The upper plate of a small gripper's frame holds a ball bush on the axis, the upper end of a servo and the feet of three links; the yearly need is 200. Taking the tops of four M3 standoffs on a 28 mm square as the datum, the link pins, which are M3 screws, lie 4.9 mm up and 36 mm from the axis, 120 degrees apart, in forks 20.5 mm wide, and one points towards the servo, whose ears seat 28.5 mm out with two M3 screws 3 mm down and 10 mm apart, and whose case ends 7 mm down. The bush has a 15 mm body, 24 mm long overall, and a 25 mm square flange 5 mm thick, its corners rounded to a 32 mm circle, with four M3 screws on a 24 mm circle; on the axis, moving parts come to 14.7 mm above the datum and 13.2 mm below it, and in a jam each link pushes with 70 N.

The bush has to fit between moving parts 27.9 mm apart, so I sink its flange 2.6 mm into the plate. That leaves 2.4 mm free above it and 1.5 mm below.

The plate is a 43 mm disc, 8.2 mm thick, with three arms 17 mm wide. At the disc's edge a jam bends an arm with 70 N x 14.5 mm, about 5 MPa. It is PETG, printed upside down on its flat top, so the layers run along the arms. The flange's pocket, the upper washer seats and the arms' round ends need supports.

The arms end in round lugs 20 mm wide, with 0.25 mm of play on each side in the links' forks. Their pivots are drilled after printing. Short pads stand on the standoffs, with snug seats for washers above and below, which spread the screws' clamping over the plastic. A lug hangs down to the servo's ears and stops 0.2 mm above its case. Inserts take the bush's and the servo's screws.

The model, in CadQuery:

```python
"""Spider. z = 0 is the plate's underside, 1.7 mm above the standoffs' tops.

SPIDER_Z, SPIDER_TOP, ARM_PIVOT_Z and SERVO_SHAFT_Z count from the underside of the gripper's base, 59 mm below those tops.
"""

import math
import cadquery as cq

WASHER_T = 0.5
INSERT_D = 4
INSERT_HOLE_L = 7
INSERT_LEAD = 0.3
PIVOT_HOLE = 3.2
LEAD_IN = 0.4
BASE_T = 9
LUG_W, LUG_T, LUG_BLEND = 17, 9, 1.5  # the lug that carries the servo's ears; the arms have its width
POST_AT = 14
POST_L = 50
POST_PAD, POST_PAD_D, WASHER_SEAT, WASHER_SINK = 1.8, 9, 7.1, 0.6  # a pad under the spider, and snug seats that keep the washers
POSTS = [(x * POST_AT, y * POST_AT) for x in (-1, 1) for y in (-1, 1)]
SPIDER_D, SPIDER_T, SPIDER_BOSS_D, SPIDER_BLEND = 43, 8.2, 9, 3
SPIDER_Z = BASE_T + POST_L + WASHER_T + POST_PAD - WASHER_SINK
SPIDER_TOP = SPIDER_Z + SPIDER_T
ARM_W, ARM_END_R, ARM_REACH = 20, 5, 36
ARM_PIVOT_Z = SPIDER_TOP - ARM_END_R
FINGER_ANGLES = (180, 300, 60)
BUSH_D = 15
FLANGE_D = 32
FLANGE_SQUARE = 25
FLANGE_PCD = 24
FLANGE_SINK, BUSH_PLAY = 2.6, 0.2
SERVO_L = 40
SERVO_SHAFT_IN = 10
EAR_PITCH_L = 48
EAR_PITCH_W = 10
SERVO_SEAT_X, SERVO_SHAFT_Z, SERVO_PLAY = -28.5, 22, 0.2
SERVO_MID = SERVO_L / 2 - SERVO_SHAFT_IN


def insert_holes(places, depth=INSERT_HOLE_L):
    """Holes for heat-set inserts, sunk from each place"""
    return places.cskHole(INSERT_D, INSERT_D + 2 * INSERT_LEAD, 90, depth)


def ear_seats(body, z):
    """Where two screws enter the servo's seat."""
    seat = cq.Plane(origin=(SERVO_SEAT_X, 0, z), xDir=(0, 1, 0), normal=(-1, 0, 0))
    return body.copyWorkplane(cq.Workplane(seat)).pushPoints([(way * EAR_PITCH_W / 2, 0) for way in (-1, 1)])


def flange_outline(play=0):
    return (
        cq.Sketch()
        .rect(FLANGE_SQUARE + 2 * play, FLANGE_SQUARE + 2 * play, angle=45)
        .circle(FLANGE_D / 2 + play, mode="i")
    )


def on_flange_rim(edge):
    c = edge.Center()
    return abs(c.z - SPIDER_T) < 0.01 and math.hypot(c.x, c.y) < FLANGE_D / 2 + BUSH_PLAY


pivot_z = ARM_PIVOT_Z - SPIDER_Z
plan = (
    cq.Sketch()
    .circle(SPIDER_D / 2)
    .push(POSTS[:2])
    .circle(SPIDER_BOSS_D / 2)
    .reset()
    .parray(ARM_REACH / 2, FINGER_ANGLES[0], 360, 3)
    .rect(ARM_REACH, LUG_W)
    .reset()
    .clean()
    .vertices()
    .filter(lambda v: math.hypot(v.X, v.Y) < ARM_REACH and v.X > -POST_AT and abs(v.Y) > 1)
    .fillet(SPIDER_BLEND)
    .reset()
)
spider = cq.Workplane("XY").placeSketch(plan).extrude(SPIDER_T)

pivot = cq.Workplane("XZ", origin=(ARM_REACH, 0, pivot_z))
arm_end = pivot.circle(ARM_END_R).extrude(ARM_W / 2, both=True)
pivot_hole = pivot.circle(PIVOT_HOLE / 2).extrude(ARM_W / 2, both=True)
for angle in FINGER_ANGLES:
    spider = spider.union(arm_end.rotate((0, 0, 0), (0, 0, 1), angle))
    spider = spider.cut(pivot_hole.rotate((0, 0, 0), (0, 0, 1), angle))

lug_h = SPIDER_Z - (SERVO_SHAFT_Z - SERVO_SHAFT_IN + SERVO_L + SERVO_PLAY)
lug = cq.Workplane("XY", origin=(SERVO_SEAT_X, 0, -lug_h)).box(LUG_T, LUG_W, lug_h, centered=(False, True, False))
spider = (
    spider.union(lug)
    .edges("|Y")
    .edges(cq.selectors.NearestToPointSelector((SERVO_SEAT_X + LUG_T, 0, 0)))
    .fillet(LUG_BLEND)
)
spider = insert_holes(ear_seats(spider, SERVO_SHAFT_Z + SERVO_MID + EAR_PITCH_L / 2 - SPIDER_Z))

under = cq.Workplane("XY", origin=(0, 0, -POST_PAD)).pushPoints(POSTS)
spider = (
    spider.union(under.circle(POST_PAD_D / 2).extrude(POST_PAD))
    .cut(under.circle(WASHER_SEAT / 2).extrude(WASHER_SINK))
    .copyWorkplane(cq.Workplane("XY", origin=(0, 0, SPIDER_T)))
    .pushPoints(POSTS)
    .cboreHole(PIVOT_HOLE, WASHER_SEAT, WASHER_SINK)
)

flange_seat = cq.Workplane("XY", origin=(0, 0, SPIDER_T - FLANGE_SINK))
spider = (
    spider.cut(flange_seat.placeSketch(flange_outline(BUSH_PLAY)).extrude(FLANGE_SINK))
    .edges()
    .filter(on_flange_rim)
    .chamfer(LEAD_IN)
)
spider = insert_holes(spider.copyWorkplane(flange_seat).polarArray(FLANGE_PCD / 2, 0, 360, 4))
spider = (
    spider.copyWorkplane(flange_seat)
    .pushPoints([(0, 0)])
    .cskHole(BUSH_D + BUSH_PLAY, BUSH_D + BUSH_PLAY + 2 * LEAD_IN, 90)
)

result = spider
```
